- Joins a turned aluminium knob to the shaft of a small potentiometer on a control panel.
- Knob: blind bore 10 mm across and 10 mm deep, with a 0.3 mm lead-in at its mouth. The joint to the knob is permanent.
- Shaft: 6 mm across, with a flat that leaves 4.5 mm. It enters the insert by 7 mm from the mouth, and the flat runs over all of that length.
- The knob must go on by hand, sit without wobble, and come off again for service.
- A firm twist against the potentiometer's end stop: 0.2 N m.
- Indoor use. 40,000 a year.

A plastic sleeve can grip the shaft by yielding a little, which an aluminium bore can't. It is moulded in ABS and glued into the knob: 9.85 mm outside leaves 0.15 mm for the glue, and the inner end has a 0.5 mm chamfer.

The bore is D-shaped. Its flat carries the torque: 0.2 N m on half the shaft's flat, acting some 1.7 mm off centre, makes about 115 N over 18 mm², or 6 MPa on average. Two round ribs opposite the flat reach 0.12 mm into the shaft's circle. They crush as the shaft goes in and press it against the flat, so looser moulding tolerances don't show as wobble.

The insert is moulded lying down, so its outside needs no draft, and a slide draws the D-shaped pin. The gate sits on an outer flat 4.3 mm from the axis. That leaves 0.7 mm to the knob's bore for the gate's stub.

The model, in OpenSCAD:

```openscad
// Knob insert. Glued into the knob; a flat keeps the stub of its gate clear of the bore

$fn = 96;

DRAFT = 1;
// a pushed-on seat has play, and ribs that its shaft crushes by this much
CRUSH = 0.12;
CRUSH_RIB_D = 0.8;
SEAT_PLAY = 0.15;
GLUE_GAP = 0.15;  // play of glued round seats, on the diameter
POT_SHAFT = 6;
POT_FLAT = 4.5;
INSERT_D = 10;
INSERT_LENGTH = 10;
INSERT_FLAT_Y = 4.3;
CHAMFER = 0.5;
eps = 0.01;


// A round body about Z from its [radius, z] corners.
module turned(profile) {
    rotate_extrude() polygon(profile);
}


// Round ribs in a seat, each reaching CRUSH into its shaft, with a lead-in at start.
module crush_ribs(shaft, turns, start, end) {
    for (turn = turns)
        rotate([0, 0, turn])
            translate([(shaft + CRUSH_RIB_D) / 2 - CRUSH, 0, 0])
                turned([
                    [0, start],
                    [CRUSH_RIB_D / 2 - 0.25, start],
                    [CRUSH_RIB_D / 2, start + 0.8],
                    [CRUSH_RIB_D / 2, end],
                    [0, end]
                ]);
}


// How far the drafted walls of the seat have moved in at height z.
function draft_inset(z) = z * tan(DRAFT / 2);


// The hole for a 6 mm D shaft. The flat carries the torque, and two ribs press the shaft against it.
module shaft_seat() {
    r = (POT_SHAFT + SEAT_PLAY) / 2 + 0.05;
    flat_y = POT_FLAT + 0.06 - POT_SHAFT / 2;
    bottom = -eps;
    top = INSERT_LENGTH + eps;

    difference() {
        translate([0, 0, bottom])
            cylinder(h = top - bottom, r1 = r - draft_inset(bottom), r2 = r - draft_inset(top));

        // the flat, drafted like the round wall
        rotate([90, 0, 90])
            linear_extrude(2 * POT_SHAFT, center = true)
                polygon([
                    [flat_y - draft_inset(bottom - 1), bottom - 1],
                    [flat_y + POT_SHAFT, bottom - 1],
                    [flat_y + POT_SHAFT, top + 1],
                    [flat_y - draft_inset(top + 1), top + 1]
                ]);

        crush_ribs(POT_SHAFT, [225, 315], 0.3, top + 1);
    }
}


module insert() {
    r = (INSERT_D - GLUE_GAP) / 2;

    difference() {
        turned([
            [0, 0],
            [r, 0],
            [r, INSERT_LENGTH - CHAMFER],
            [r - CHAMFER, INSERT_LENGTH],
            [0, INSERT_LENGTH]
        ]);
        translate([-INSERT_D / 2, INSERT_FLAT_Y, -eps])
            cube([INSERT_D, INSERT_D, INSERT_LENGTH + 2 * eps]);
        shaft_seat();
    }
}

insert();
```
